A vertical mast hangs beside a small carriage. This piece joins the two, and a technician must be able to shift the mast in height before clamping it.

Use the mast's front face as datum for y (backward positive) and the carriage's row of threads for z. The carriage has a flat side with M4 threads at y 8, 27 and 46, z 0. The mast is a 46 x 72 mm profile whose side lies parallel to the carriage. In its front face, 6 mm from that side, runs a T-slot; a nut bar in it has M4 threads at z −10.5 and 23.5.

The probes push the mast up with 48 N, acting 46 mm to the side of the slot. What stands on the mast's foot reaches up to z −21.5, and in front of the mast the probe head comes down to z 39. Light splashes are possible. 150 a year, please.

The mast is held on two faces at a right angle, so the bracket is an L. A 5 mm leg lies between carriage and mast, and an 8 mm ear wraps round onto the mast's front. The corner squares the mast while its height is still free.

Two M4 screws through the ear draw the nut bar forward and clamp the mast by friction. With 1.5 kN in each screw this holds 2 × 1500 × 0.15 = 450 N, against a push of 48 N. The push's offset gives 2.2 N m, which is 65 N on each screw at 34 mm spacing.

The three carriage screws are countersunk, because the mast lies flat over them. The bracket is 54 mm high, from z −20.5 to 33.5, which clears both foot and head.

An L of constant section comes straight from a 6063 extrusion: saw, drill in a jig, anodise. A year's supply is only about 8 m of profile, so the die is most of its cost.

CAD program (build123d, mm):

```python
"""Mast bracket.

The origin is not the brief's datum: here the mast's front face lies at y = -72 and the row of carriage threads at z = -4.5.
The carriage's flat side is at x = 29, and the mast stands toward +x.
"""

from build123d import *

UP = (0, 0, 1)
LEFT = (-1, 0, 0)
RIGHT = (1, 0, 0)
BACK = (0, 1, 0)
CUT = Mode.SUBTRACT
PORT, PORT_WELL = 6.35, 4.5  # 1/4-28 flat-bottom liquid port, and its plain end
PITCH = {3: 0.5, 4: 0.7, 5: 0.8, 6: 1, PORT: 0.907, 12: 1.5}
CORE = {3: 2.5, 4: 3.3, 5: 4.2, 6: 5, PORT: 5.5, 12: 10.5}
CLEAR = {3: 3.4, 4: 4.5, 5: 5.5, 6: 6.6}
HEAD_ROOM = {3: 6, 4: 7.5, 5: 9.5, 6: 11}
SINK = {3: 6.8, 4: 9, 5: 11.2}  # ISO 10642


def grid(us, vs):
    return [(u, v) for u in us for v in vs]


def row(middle, pitch, count):
    return [middle + pitch * (k - (count - 1) / 2) for k in range(count)]


def on_x(x, points):
    return [(x, y, z) for y, z in points]


def on_y(y, points):
    return [(x, y, z) for x, z in points]


Y_CARRIAGE_X = 29
BRACKET_T, BRACKET_Z, BRACKET_HOLES, EAR_T, EAR_Z = 5, (-25, 29), grid(row(-45, 19, 3), (-4.5,)), 8, (-15, 19)
MAST_X = (-25, 21)
MAST_Y = (-32, 40)
T_SLOT_X = -19


def aim(at, way, x_dir=None):
    """The place at a point whose z axis runs along way."""
    return Location(Plane(origin=at, x_dir=x_dir, z_dir=way))


def outline(corners):
    """A face from corners (u, v) or (u, v, radius)."""
    with BuildSketch() as sketch:
        Polygon(*[c[:2] for c in corners], align=None)
        for radius in sorted({c[2] for c in corners if len(c) > 2}):
            wanted = [Vector(c[:2]) for c in corners if c[2:] == (radius,)]
            fillet([v for v in sketch.vertices() if any((Vector(v) - w).length < 1e-4 for w in wanted)], radius)
    return sketch.sketch


def prism(section, axis, span, mode=Mode.ADD):
    """Extrudes a section drawn in (y, z), (x, z) or (x, y) along "x", "y" or "z" over a span."""
    plane, way = {"x": (Plane.YZ, RIGHT), "y": (Plane.XZ, BACK), "z": (Plane.XY, UP)}[axis]
    extrude(Pos(Vector(way) * span[0]) * (plane * section), amount=span[1] - span[0], dir=way, mode=mode)


def spun(profile):
    """A solid of revolution about z from corners (r, z)."""
    with BuildPart() as solid:
        revolve(Plane.XZ * outline(profile), Axis.Z)
    return solid.part


def hole(points, way, d, depth, kind="drill", through=True, cbore=None, csk=None):
    """Holes from points along way. kind: drill, ream, tap, port, flat (flat-bottomed) or seat (bored for a bearing); a blind one ends in its drill's point."""
    steps = [(0, 0), (d / 2, 0)]
    if cbore:
        steps = [(0, 0), (cbore[0] / 2, 0), (cbore[0] / 2, cbore[1]), (d / 2, cbore[1])]
    if csk:
        steps = [(0, 0), (csk / 2, 0), (d / 2, (csk - d) / 2)]
    steps.append((d / 2, depth))
    if not through and kind in ("tap", "port", "ream"):
        d, depth = drilled(kind, d, depth)
        steps += [(d / 2, steps[-1][1]), (d / 2, depth)]
    steps.append((0, depth if through or kind in ("flat", "port", "seat") else depth + 0.3 * d))
    tool = spun(steps)
    with Locations(*[aim(p, way) for p in points]):
        add(tool, mode=CUT)


def drilled(kind, d, depth):
    """Size and depth of the drill that goes before a tap or reamer in a blind hole."""
    if kind == "ream":
        return round(d - 0.2, 1), depth + 0.8
    return CORE[d], depth + (PORT_WELL if kind == "port" else 2 * PITCH[d])


def clearance(points, way, m, depth, sunk=0, csk=False):
    hole(points, way, CLEAR[m], depth, cbore=(HEAD_ROOM[m], sunk) if sunk else None, csk=SINK[m] if csk else None)


MAST_FACE = MAST_Y[0] - MAST_Y[1]  # the mast's front face, which is y = 0 in the brief
EAR_X = Y_CARRIAGE_X + BRACKET_T + T_SLOT_X - MAST_X[0]


def bracket_section():
    x0, x1, front = Y_CARRIAGE_X, Y_CARRIAGE_X + BRACKET_T, MAST_FACE - EAR_T
    return outline([(x0, front, 1), (EAR_X + 6, front, 1), (EAR_X + 6, MAST_FACE, 0.5), (x1, MAST_FACE, 0.4), (x1, -18, 0.5), (x0, -18, 0.5)])


with BuildPart() as part:
    prism(bracket_section(), "z", BRACKET_Z)
    clearance(on_x(Y_CARRIAGE_X + BRACKET_T, BRACKET_HOLES), LEFT, 4, BRACKET_T, csk=True)
    clearance(on_y(MAST_FACE - EAR_T, grid((EAR_X,), EAR_Z)), BACK, 4, EAR_T)

result = part.part
```
